We want one hollow piece that turns the load path of a robot arm through a right angle, from the elbow joint into the forearm. The two axes cross at the origin: z points to the joint, x runs along the forearm.

The joint's output flange has a spigot Ø101.9 from z = 48 to its shoulder at z = 59.5. It has eight radial M4 threads at z = 53.5, the first at 22.5°, and a Ø3 pin at z = 57, toward +x. A rubber band 12 wide, for a seat of Ø111, goes over the screws. From z = 60 a Ø118 housing turns. The forearm tube is 80 outside, bored to 74.4 for 27 mm, and begins at x = 80. Its four M4 × 8 screws sit at x = 88, in the y and z directions. A harness runs through, with a push-in tie (5 mm hole) at x = 97, on the -z side.

Peak torque about z is 204 N m. 150 a year; workshop air.

A hollow corner with curved walls can't be turned, and milling it from a block would mean reaching round the bend. At 150 a year I sand cast it in A356 round one core, then mill both ends and drill it in a jig.

The barrel is Ø114 with a round bottom and a wall of 5.5 mm. Its socket is bored to 102, with 4.5 mm round it for the M4 countersinks. The neck tapers to a Ø88 ring that stops the tube, and a spigot Ø74.3 × 25 goes into it, bonded and screwed. At that spigot 204 N m gives 204,000 × 37 / 770,000 = 10 MPa.

Beside the barrel the neck would rise to z = 53, into the band. I cut it flat at z = 47.5, and flatten the core below so that 5 mm of wall goes on there. The core's flat falls off 2° to both sides as draft.

The model, in CadQuery:

```python
"""Elbow."""

import math
import cadquery as cq

ELBOW_OFFSET = 130
OUT = 70  # from the elbow joint's centre to its output end
CLEAR = 4.5  # for M4
SUNK_HEAD = 2.24  # ISO 10642: head over thread
SINK = 0.2  # countersunk heads lie this far under a round face
FIT = 0.04
LEAD_IN = 0.5
INDEX_D, INDEX_NOTCH = 3, 4.5  # the pin that clocks each seam
SEAM_GAP = 0.5  # between a band and the housing that turns beside it
SEAM_D, SEAM_SEAT, SEAM_BORE, SEAM_WIDTH = 114, 111, 102, 12
SEAM_N, SEAM_M = 8, 4
ANCHOR_HOLE, ANCHOR_AT = 5, 17  # a push-mount tie carries the harness; the tube covers its hole
TUBE_BORE, TUBE_START = 74, 80  # from the elbow joint's axis
LAP_LONG, LAP_WALL, LAP_M, LAP_AT = 25, 6, 4, 8  # a tube's end, bonded and screwed on its spigot
LAP_EASE, LAP_PLAY = 0.4, 0.1
WALL, NECK, STEP = 4, 106, 66
RING, RING_FROM = 88, 72
ROOF, DRAFT = 5, 2  # roof: the wall under the flat that clears the rubber band

ELBOW_RIM = ELBOW_OFFSET - OUT - SEAM_GAP  # the elbow's socket ends here; z points to the elbow joint, x along the forearm
ELBOW_SEAT = ELBOW_RIM - SEAM_WIDTH


def elbow_skin():
    r = SEAM_D / 2
    lap = TUBE_BORE + LAP_EASE - LAP_PLAY
    end = TUBE_START + LAP_LONG
    neck = (
        cq.Workplane("XY")
        .polyline([
            (0, 0), (0, r - 1.5), (STEP, NECK / 2), (RING_FROM, RING / 2),
            (TUBE_START, RING / 2), (TUBE_START, lap / 2), (end, lap / 2), (end, 0),
        ])
        .close()
        .revolve(360, (0, 0), (1, 0))
        .cut(cq.Workplane("XY", origin=(0, 0, ELBOW_SEAT)).circle(SEAM_D).extrude(40))
    )
    socket = cq.Workplane("XY", origin=(0, 0, ELBOW_SEAT)).circle(SEAM_SEAT / 2).extrude(SEAM_WIDTH)
    return (
        cq.Workplane("XZ")
        .moveTo(0, -r)
        .threePointArc((r * math.sqrt(0.5), -r * math.sqrt(0.5)), (r, 0))
        .lineTo(r, ELBOW_SEAT)
        .lineTo(0, ELBOW_SEAT)
        .close()
        .revolve(360, (0, 0), (0, 1))
        .union(neck)
        .union(socket)
    )


def elbow_roof(z):
    """All that lies above a ridge at z, which falls off to both sides of the parting by the draft."""
    wide, fall = SEAM_D, SEAM_D * math.tan(math.radians(DRAFT))
    return (
        cq.Workplane("YZ")
        .polyline([(-wide, z - fall), (0, z), (wide, z - fall), (wide, wide), (-wide, wide)])
        .close()
        .extrude(TUBE_START)
    )


def neck_room():
    """The neck's core is flattened under the band's shoulder, so that the wall goes on there."""
    inner = TUBE_BORE / 2 - LAP_WALL
    end = TUBE_START + LAP_LONG
    return (
        cq.Workplane("XY")
        .polyline([
            (0, 0), (end, 0), (end, inner), (RING_FROM + 4, inner),
            (STEP - 4, NECK / 2 - WALL - 0.5), (0, SEAM_BORE / 2 - 1),
        ])
        .close()
        .revolve(360, (0, 0), (1, 0))
        .cut(elbow_roof(ELBOW_SEAT - ROOF))
    )


def socket_room():
    """The round room under the socket, with the socket's bore and its lead-in."""
    bore = SEAM_BORE / 2
    r = bore + 0.5
    return (
        cq.Workplane("XZ")
        .moveTo(0, -r)
        .threePointArc((r * math.sqrt(0.5), -r * math.sqrt(0.5)), (r, 0))
        .lineTo(r, ELBOW_SEAT - 9)
        .lineTo(bore, ELBOW_SEAT - 8)
        .lineTo(bore, ELBOW_RIM - LEAD_IN)
        .lineTo(bore + LEAD_IN, ELBOW_RIM)
        .lineTo(0, ELBOW_RIM)
        .close()
        .revolve(360, (0, 0), (0, 1))
    )


def countersink(m, depth):
    """The cutter for the socket's radial screw on +x."""
    across = SUNK_HEAD * m + 4 * SINK
    top = (SEAM_SEAT / 2 + SINK, 0, ELBOW_RIM - SEAM_WIDTH / 2)
    head = cq.Solid.makeCone(across / 2, m / 2, (across - m) / 2, cq.Vector(*top), cq.Vector(-1, 0, 0))
    return (
        cq.Workplane("YZ", origin=top)
        .circle(CLEAR / 2)
        .extrude(-(depth + SINK))
        .union(cq.Workplane(obj=head))
    )


part = elbow_skin().cut(neck_room()).cut(socket_room())

screw = countersink(SEAM_M, 6)
for k in range(SEAM_N):
    part = part.cut(screw.rotate((0, 0, 0), (0, 0, 1), (k + 0.5) * 360 / SEAM_N))

# the notch for the index pin
part = part.cut(
    cq.Workplane("XY", origin=((SEAM_BORE + SEAM_SEAT) / 4, 0, ELBOW_RIM))
    .rect(SEAM_SEAT - SEAM_BORE, INDEX_D + FIT)
    .extrude(-INDEX_NOTCH)
)

# the spigot's four screws and its anchor
for plane in ("XY", "XZ"):
    part = part.cut(
        cq.Workplane(plane, origin=(TUBE_START + LAP_AT, 0, 0))
        .circle(LAP_M / 2)
        .extrude(TUBE_BORE / 2 + 2, both=True)
    )
part = part.cut(
    cq.Workplane("XY", origin=(TUBE_START + ANCHOR_AT, 0, 0))
    .circle(ANCHOR_HOLE / 2)
    .extrude(-(TUBE_BORE / 2 + 2))
)

result = part
```
